This is the fixed half of a quadcopter arm's fold joint. Measure from the arm's axis and the split face, where the moving half butts. Inboard, a frame stub of 49.95 mm diameter and 41 mm bore ends 4 mm behind that face, with 69 mm of seat; it has a 4.2 mm hole, 65 mm back on the latch's side, to fix the angle. Leads and their chain, 32 × 15 mm, pass through. A 12 mm pin, the 40 mm long shoulder of a screw, lies 45 mm to one side, carrying an eye of 11 mm radius, 24 mm thick over its bushes, that swings 130°. On the other side, 47 mm out and 12 mm back, a latch trunnion of 13.85 mm diameter and 22 mm length pulls 5.5 kN towards the split; its spring washers are 14 mm across, and its link swings out by 50°. The rotor lifts with 560 N 648 mm out; with the motor's torque and the propeller's hub moment, that bends the joint by up to 373 N·m. The pin leans from upright, so these loads also take 112 N·m off the latch's moment on rear arms, where it leans 11°, and add up to 124 N·m on front arms, where it leans 20° the other way. The joint may not open under load or rattle; it works outdoors. 400 a year.

Contact is confined to two lands of 8 × 11 mm, 30 mm above and below the axis on the pin's side; the rest of the face, up to the pin's knuckle, is 0.3 mm lower, so nothing else there can rock the joint. The latch gives 5.5 kN × 92 mm = 506 N·m. Over the 24.5 mm from pin to lands that presses 20.7 kN, or 118 MPa, so I mill the part from 7075 and hard anodise it.

The pin then pulls 15.2 kN. Two cheeks 7.9 mm thick, with 5 mm left on each side of the pin, carry it at 15,200 / (2 × 7.9 × 10) = 96 MPa beside the pin. At their roots, 14 mm from the pin's axis and 22.4 mm deep, they bend with 7,600 × 14 / (7.9 × 22.4² / 6) = 161 MPa. Their gap is 24.2 mm, 0.2 over the eye.

In flight the rotor's loads shift this. On a rear arm 506 − 112 = 394 N·m remain, which press the lands with 16.1 kN, 8 kN each. Bending takes 373 N·m / 60 mm = 6.2 kN off one of them; 1.8 kN is left, so the joint stays shut. On a front arm up to 630 N·m press the lands with 25.7 kN, and the pin pulls 20.2 kN. The harder pressed land then bears 12.9 + 6.2 = 19.1 kN, or 217 MPa, and the cheeks' roots 214 MPa, a little over half of the 400 MPa or so at which 7075-T6 yields in this thickness.

The trunnion sits in a clevis slotted 14.6 mm wide for the washers, with walls of 3.7 mm on which it bears with 54 MPa.

A 58 mm sleeve, 72 mm long, grips the stub through a 2 mm slit and one M5 screw, and an M4 screw enters the stub's hole. A 3.7 mm lip with a 41 mm opening stops the stub and lets the chain through.

CAD program (build123d, mm):

```python
"""Hinge fork."""

import math
from functools import cache
from build123d import *

TUBE_D = 50
SLEEVE_D, SLEEVE_L, SLEEVE_LIP, CABLE_WAY = 58, 72, 4, 41
SPINE_W, FLAT_Y, PAD_Y, WEB_R = 22, 29.5, 30, 8.2
PIN_Y = 45
PIN_D = 12
KNUCKLE_R = 11
FORK_H = 40
FORK_GAP = 24.2
FORK_L = 27
FORK_FLOOR = 27.5
FORK_SAW = 80
CHEEK_L, CHEEK_Y, CHEEK_Z, CHEEK_SLOPE, CHEEK_R, LAND_Y, LAND_Z, RELIEF = 12, 26, 34, 15, 6.2, 15, 26, 0.3
PINCH_X, PINCH_Y, PINCH_TOP, PINCH_SEAT, SLIT, SLIT_SAW, SLIT_END = 62, 35, 42, 10, 2, 63, (55, 53)
LINK_Y = 47
LINK_X = 12
CLEVIS_SLOT = 14.6
CLEVIS_FLOOR = 30.5
CLEVIS_TOP = 58
TRUNNION_D = 14
CLOCK_X = 65
CLEAR = {3: 3.4, 4: 4.5, 5: 5.5, 6: 6.6, 8: 8.4}
UP, DOWN = (Align.CENTER, Align.CENTER, Align.MIN), (Align.CENTER, Align.CENTER, Align.MAX)
CUT, COMMON = Mode.SUBTRACT, Mode.INTERSECT


def sin(angle):
    return math.sin(math.radians(angle))


def cos(angle):
    return math.cos(math.radians(angle))


def tan(angle):
    return math.tan(math.radians(angle))


def outline(*corners):
    """A closed sketch through corners (x, y) or (x, y, radius)."""
    with BuildSketch() as sketch:
        with BuildLine():
            Polyline([c[:2] for c in corners], close=True)
        make_face()
        for x, y, radius in (c for c in corners if len(c) > 2):
            fillet(sketch.vertices().sort_by_distance((x, y, 0))[0], radius)
    return sketch.sketch


def hole(d, depth):
    Cylinder(d / 2, depth, align=DOWN, mode=CUT)


def lead_in(d, size=0.5):
    Cone(d / 2, d / 2 + size, size, align=DOWN, mode=CUT)


def hinge_plan(lug):
    """A hinge half seen along its pin, with that latch lug."""
    heel = (KNUCKLE_R * cos(30), PIN_Y + KNUCKLE_R * sin(30))
    with BuildSketch() as plan:
        add(outline((0, PIN_Y), *lug, (SLEEVE_L, -PAD_Y), (SLEEVE_L, PINCH_TOP, 7), (56, PINCH_TOP, 6), (50, FLAT_Y, WEB_R),
                    (heel[0] + (heel[1] - FLAT_Y) * tan(30), FLAT_Y, WEB_R), heel))
        with Locations((0, PIN_Y)):
            Circle(KNUCKLE_R)
        fillet(plan.vertices().sort_by_distance((0, PIN_Y - KNUCKLE_R, 0))[0], WEB_R)
    return plan.sketch


def fork_plan():
    return hinge_plan([(0, -CLEVIS_TOP, 8), (LINK_X + 11, -CLEVIS_TOP, 11), (LINK_X + 11, -PAD_Y, WEB_R)])


def sleeve_section(knuckle_h=SPINE_W):
    """A hinge half seen along the arm: the sleeve with a spine to each side."""
    with BuildSketch() as section:
        Circle(SLEEVE_D / 2)
        Rectangle(CLEVIS_TOP + 1, SPINE_W, align=(Align.MAX, Align.CENTER))
        Rectangle(PIN_Y + KNUCKLE_R + 1, knuckle_h, align=(Align.MIN, Align.CENTER))
        fillet([v for v in section.vertices() if abs(math.hypot(v.X, v.Y) - SLEEVE_D / 2) < 0.01 and abs(v.Y) > 1], WEB_R)
    return section.sketch


def cheek_section(knuckle_h=SPINE_W):
    """Next to the split face the sleeve rises toward the pin, to carry the lands."""
    y, z = -SLEEVE_D / 2 * sin(CHEEK_SLOPE), SLEEVE_D / 2 * cos(CHEEK_SLOPE)
    with BuildSketch() as section:
        add(sleeve_section(knuckle_h))
        right = [(y, z), (y + (CHEEK_Z - z) / tan(CHEEK_SLOPE), CHEEK_Z, 3), (CHEEK_Y, CHEEK_Z, 1), (CHEEK_Y, knuckle_h / 2, CHEEK_R), (PIN_Y, knuckle_h / 2)]
        add(outline(*right, *[(c[0], -c[1], *c[2:]) for c in right[::-1]]))
    return section.sketch


def face_relief():
    """All of the split face but the two lands and the knuckle."""
    end = PIN_Y - math.sqrt(KNUCKLE_R * (KNUCKLE_R + 2 * WEB_R))
    half = [(-CLEVIS_TOP - 6, CHEEK_Z + 6), (LAND_Y, CHEEK_Z + 6), (LAND_Y, LAND_Z), (end, LAND_Z, CHEEK_R)]
    return Plane.YZ * outline(*half, *[(c[0], -c[1], *c[2:]) for c in half[::-1]])


def sleeve_features():
    """Lands, the stub's seat, cable way, slit clamp and clocking screw."""
    extrude(face_relief(), RELIEF, dir=(1, 0, 0), mode=CUT)
    with Locations(Location((SLEEVE_L, 0, 0), (0, 90, 0))):
        hole(TUBE_D, SLEEVE_L - SLEEVE_LIP)
        hole(CABLE_WAY, SLEEVE_L)
        lead_in(TUBE_D, 0.8)
    with Locations(Location((0, 0, 0), (0, -90, 0))):
        lead_in(CABLE_WAY, 1)
    with BuildSketch() as slit:
        with Locations((SLIT_END[0] + 20, SLIT_END[1])):
            SlotCenterToCenter(40, SLIT_SAW)
    extrude(slit.sketch, SLIT / 2, both=True, mode=CUT)
    with Locations((PINCH_X, PINCH_Y, PINCH_SEAT)):
        Cylinder(4.75, 20, align=UP, mode=CUT)
        hole(CLEAR[5], PINCH_SEAT)
        hole(5, 30)
    with Locations(Location((CLOCK_X, -PAD_Y, 0), (90, 0, 0))):
        hole(4, 8)


@cache
def make_hinge_fork():
    with BuildPart() as fork:
        extrude(Plane.YZ * sleeve_section(FORK_H), FORK_L, both=True)
        extrude(Plane.YZ.offset(FORK_L) * sleeve_section(), SLEEVE_L - FORK_L)
        extrude(Plane.YZ * cheek_section(FORK_H), CHEEK_L, dir=(1, 0, 0))
        extrude(fork_plan(), SLEEVE_D, both=True, mode=COMMON)
        with Locations((0, FLAT_Y, 0)):
            Box(2 * FORK_L + 10, 40, FORK_GAP, align=(Align.CENTER, Align.MIN, Align.CENTER), mode=CUT)
        with Locations((0, FORK_FLOOR + FORK_SAW / 2, 0)):  # room for the root of the moving half's eye
            Cylinder(FORK_SAW / 2, FORK_GAP, mode=CUT)
        with Locations((0, -CLEVIS_FLOOR, 0)):
            Box(80, 40, CLEVIS_SLOT, align=(Align.CENTER, Align.MAX, Align.CENTER), mode=CUT)
        with Locations((0, PIN_Y, FORK_H / 2)):
            hole(PIN_D, FORK_H)
        with Locations((LINK_X, -LINK_Y, SPINE_W / 2)):
            hole(TRUNNION_D, SPINE_W)
        sleeve_features()
    return fork.part


result = make_hinge_fork()
```
